Inside a motor's bearing tube, a wave washer preloads the upper bearing. It needs something firm to push against, and the nearest support is a circlip further down. The part fills that distance. Heights are from the circlip's upper face.

- Below: circlip DIN 472 for a 22 mm bore, 2.5 mm wide at its widest.
- Above: wave washer, 21.6 mm outside and 17.8 mm inside, with its underside at 4.8 mm.
- Around: a bore of 22.015 mm. The part goes in by hand from above and comes out at each bearing change.
- Within: a 13 mm sleeve that turns at up to 4,200 rpm.
- Load: 30 N along the axis, steady.
- Some damp; no lubrication.
- 1,500 a year.

A plain ring does this job; the care goes into its fit. Its height is the full 4.8 mm between circlip and washer, since any error there changes the preload.

The outside is 21.9 mm. That leaves 0.115 mm in the bore, so the ring drops in by hand yet stays centred. The inside is 17.8 mm, the same as the washer's, so the washer is backed over all but its edges and the ring still reaches well over the circlip. To the turning sleeve there remain 2.4 mm a side.

At 30 N strength is no issue. I choose stainless steel 303 because it turns cleanly and needs no coating that would alter the height or flake into the bearings. It is turned from bar, with all edges chamfered by 0.3 mm so that they don't catch on the circlip groove.

CAD program (CadQuery, mm):

```python
"""Spring seat."""

import cadquery as cq

EDGE = 0.3  # broken edges and lead-ins
BOSS_Z = 21
BEARING_D = 22
BEARING_W = 6
BEARING_SPAN = 13  # between the two rows of balls
SHIM_T = 0.2
WAVE_BORE = 17.8
WAVE_H = 1.2
UPPER_Z = BOSS_Z - SHIM_T - BEARING_W
LOWER_Z = UPPER_Z - BEARING_SPAN
WAVE_Z = UPPER_Z - WAVE_H
CLIP_T = 1
CLIP_Z = LOWER_Z + BEARING_W
SPRING_SEAT_D, SPRING_SEAT_BORE = BEARING_D - 0.1, WAVE_BORE  # stands on the circlip and carries the wave washer
SPRING_SEAT_Z = CLIP_Z + CLIP_T
SPRING_SEAT_H = WAVE_Z - SPRING_SEAT_Z

result = (
    cq.Workplane("XY")
    .circle(SPRING_SEAT_D / 2)
    .circle(SPRING_SEAT_BORE / 2)
    .extrude(SPRING_SEAT_H)
    .edges("%CIRCLE")
    .chamfer(EDGE)
)
```
